Upright wall between the floor plate and the electronics deck of an indoor robot, beside the battery. Datum: x from the middle, y from the wheel axle, z from the floor.

- Floor plate: top at z 76, 6 thick. Slots 20.2 long at y ±48, outer edge at x 102.1. M6 screws at x 112.25, y ±85 and ±125.
- Deck: underside at z 179, 4 thick. Slots 20.2 long at y ±92, same outer edge. M5 screws come down at x 90, y ±45 and ±135.
- Battery gates: inner faces at y ±155, M5 screws at x 112.25, z 117 and 140.
- Battery runner: reaches x 99.5. The battery needs air.
- Wheel carrier: begins at x 123.5. The floor plate is cut away beyond x 101 for y within ±29, where the motor's lead rises and moves with the wheel.
- A 5 mm motor lead is held outside, at y 75, z 125.
- Load: a sideways shove lifts one wall with about 1,150 N.
- The same piece serves left and right: 800 a year.

The wall joins two level neighbours and two upright ones, so I fold it from one 2 mm steel sheet, laser-cut and powder coated. A block or a weldment would need machining to do the same.

The web stands at x 100 to 102, close to the battery runner. Its foot turns outward to the M6 screws, and its top flange inward to the M5 ones. Short end flanges take the gates. Thread in 2 mm sheet is too short, so the top and end holes are 6.4 mm, for self-clinching M5 nuts.

Tongues enter floor and deck, to set the wall's place before any screw is tight. At 20 mm wide they would jam: 0.08 mm of powder on each face would make them 20.16 wide, and leaves the slots, which are coated too, 20.04 long. So I cut them 19.6 mm wide, which leaves 0.28 mm of play. The 1,150 N of lift runs straight down the web to foot screws only 10 mm outside it.

The foot is cut away for 68 mm to each side of the axle, which leaves the moving motor lead free. A 110 × 44 window lets air to the battery. All holes are symmetrical about the axle, so the piece turned half round fits the other side.

The part in build123d (millimetres):

```python
"""Side wall."""

import math
from build123d import *

FLOOR_T = 6
DECK_T = 4
THIN = 2
CLEAR = {3: 3.4, 4: 4.5, 5: 5.5, 6: 6.6, 8: 9}  # clearance holes, ISO 273 medium
CLINCH = {5: (6.4, 8.7, 2)}  # self-clinching nuts: hole, body, height
CLIP_REACH = 8
EDGE = 0.5
TONGUE = 19.6  # for slots 20.2 long; powder coat takes 0.32 of the play
SIDES = (-1, 1)  # left, right
CASTOR_H = 70
PIVOT_Y = 105
PIVOT_END_PLAY = 0.25
BUSH_T = 1
PIVOT_BLOCK = (20, 58, 25)
PIVOT_SCREW_Y = 20
CARRIER_X = 136
CARRIER_T = 25
FLOOR_Z = CASTOR_H
FLOOR_TOP = FLOOR_Z + FLOOR_T
DECK_Z = 179
DECK_TOP = DECK_Z + DECK_T
WALL_X, WALL_FOOT_X, WALL_FOOT_Y, WALL_TOP_X, WALL_FLANGE_Z, WALL_TONGUE_Y = 100, 122, 68, 82, 106, (48, 92)
DECK_SCREW_X = 90
DECK_SCREW_Y = (-135, -45, 45, 135)
WALL_WINDOW, WALL_CLIP_Y, MOTOR_LEAD_D, MOTOR_LEAD_Z = (110, 44), 75, 5, 125
BATTERY = (190, 300, 72)  # its maker's layout: 10 x 16 cells of size 18650, of the light kind with 1.3 Ah and 38 g
RUNNER_T = 4
BATTERY_Z = FLOOR_TOP + RUNNER_T
BATTERY_TOP = BATTERY_Z + BATTERY[2]
PAD_GAP = 5
GATE_Y = BATTERY[1] / 2 + PAD_GAP
GATE_PLAY = 1
GATE_SCREW_Z = (117, 140)
SHAFT_FLAT_X = CARRIER_X - CARRIER_T / 2
PIVOT_X = SHAFT_FLAT_X - PIVOT_END_PLAY - BUSH_T - PIVOT_BLOCK[0] / 2
WALL_Y, GATE_BEND_Z = GATE_Y - 2 * THIN, BATTERY_TOP + GATE_PLAY - THIN


def tan(degrees):
    return math.tan(math.radians(degrees))


def outline(corners):
    """A closed sketch through corners (x, y) or (x, y, radius)."""
    points = [Vector(c[:2]) for c in corners]
    arcs = []
    for corner, before, point, after in zip(corners, points[-1:] + points, points, points[1:] + points[:1]):
        back, on = (before - point).normalized(), (after - point).normalized()
        reach = sum(corner[2:]) / tan(back.get_angle(on) / 2)
        arcs.append((point + back * reach, -back, point + on * reach))
    edges = [Edge.make_tangent_arc(*arc) for arc in arcs if (arc[0] - arc[2]).length > 1e-6]
    edges += [Edge.make_line(a[2], b[0]) for a, b in zip(arcs, arcs[1:] + arcs[:1]) if (a[2] - b[0]).length > 1e-6]
    face = Face(Wire(edges))
    return Sketch([face if face.normal_at().Z > 0 else -face])


def inset(corners, by):
    """An open run of corners moved to its left; each radius keeps its centre."""
    points = [Vector(c[:2]) for c in corners]
    ways = [(b - a).normalized() for a, b in zip(points, points[1:])]
    moved = []
    for corner, point, before, after in zip(corners, points, ways[:1] + ways, ways + ways[-1:]):
        point += Vector(0, 0, 1).cross(before + after) * (by / (1 + before.dot(after)))
        moved.append((point.X, point.Y, *[r - by * math.copysign(1, before.cross(after).Z) for r in corner[2:]]))
    return moved


def folded(run, thickness):
    """The section of a folded sheet that lies to the left of a run of corners."""
    points = [Vector(p) for p in run]
    bends = [(*p, thickness * (2 if (b - a).cross(c - b).Z > 0 else 1)) for p, a, b, c in zip(run[1:], points, points[1:], points[2:])]
    near = [run[0], *bends, run[-1]]
    return outline(near + inset(near, thickness)[::-1])


def holes(points, d):
    """A sketch of like holes."""
    with BuildSketch() as sketch:
        with Locations(*points):
            Circle(d / 2)
    return sketch.sketch


PIVOT_SCREWS = [(s * PIVOT_X, PIVOT_Y + t * PIVOT_SCREW_Y) for s in SIDES for t in SIDES]  # they also hold the side walls' front feet
WALL_SCREWS = [(x, -y) for x, y in PIVOT_SCREWS]
GATE_SCREWS = [(s * PIVOT_X, z) for s in SIDES for z in GATE_SCREW_Z]
WALL_STUD_Z = MOTOR_LEAD_Z + MOTOR_LEAD_D / 2 + CLIP_REACH

run = [(WALL_TOP_X, DECK_Z - THIN), (WALL_X, DECK_Z - THIN), (WALL_X, FLOOR_TOP), (WALL_FOOT_X, FLOOR_TOP)]
ends = [(WALL_FOOT_X, GATE_Y), (WALL_X, GATE_Y), (WALL_X, -GATE_Y), (WALL_FOOT_X, -GATE_Y)]
low, high = FLOOR_TOP + 5 * THIN, DECK_Z - 5 * THIN
with BuildPart() as wall:
    extrude(Plane.XZ * folded(run, THIN), WALL_Y, both=True)
    extrude(Plane.XY.offset(WALL_FLANGE_Z) * folded(ends, THIN), GATE_BEND_Z - WALL_FLANGE_Z)  # end flanges, for the gates
    with BuildSketch(Plane.YZ):
        with Locations((0, low)):  # the foot is cut away beside the motor, and the top flange round two tongues
            RectangleRounded(2 * WALL_FOOT_Y, FLOOR_TOP, 4, align=(Align.CENTER, Align.MAX))
        with Locations(*[(s * WALL_TONGUE_Y[1], high) for s in SIDES]):
            RectangleRounded(TONGUE + 6 * THIN, FLOOR_TOP, 4, align=(Align.CENTER, Align.MIN))
        with Locations((0, (FLOOR_TOP + DECK_Z) / 2)):  # air for the battery
            RectangleRounded(*WALL_WINDOW, 10)
        add(holes([(s * WALL_CLIP_Y, WALL_STUD_Z) for s in SIDES], 4))  # the front one takes the stud of a cable clip
    extrude(amount=WALL_FOOT_X, mode=Mode.SUBTRACT)
    with BuildSketch(Plane.YZ.offset(WALL_X)):  # tongues into floor plate and deck
        for y, foot, top in ((WALL_TONGUE_Y[0], FLOOR_Z + 1, low + THIN), (WALL_TONGUE_Y[1], high - THIN, DECK_TOP - EDGE)):
            with Locations(*[(s * y, (foot + top) / 2) for s in SIDES]):
                RectangleRounded(TONGUE, top - foot, 1.5)
    extrude(amount=THIN)
    extrude(holes([(x, y) for x, y in PIVOT_SCREWS + WALL_SCREWS if x > 0], CLEAR[6]), FLOOR_TOP + THIN, mode=Mode.SUBTRACT)
    extrude(holes([(DECK_SCREW_X, y) for y in DECK_SCREW_Y], CLINCH[5][0]), DECK_Z, mode=Mode.SUBTRACT)
    extrude(Plane.XZ * holes(GATE_SCREWS[2:], CLINCH[5][0]), GATE_Y, both=True, mode=Mode.SUBTRACT)

result = wall.part
```
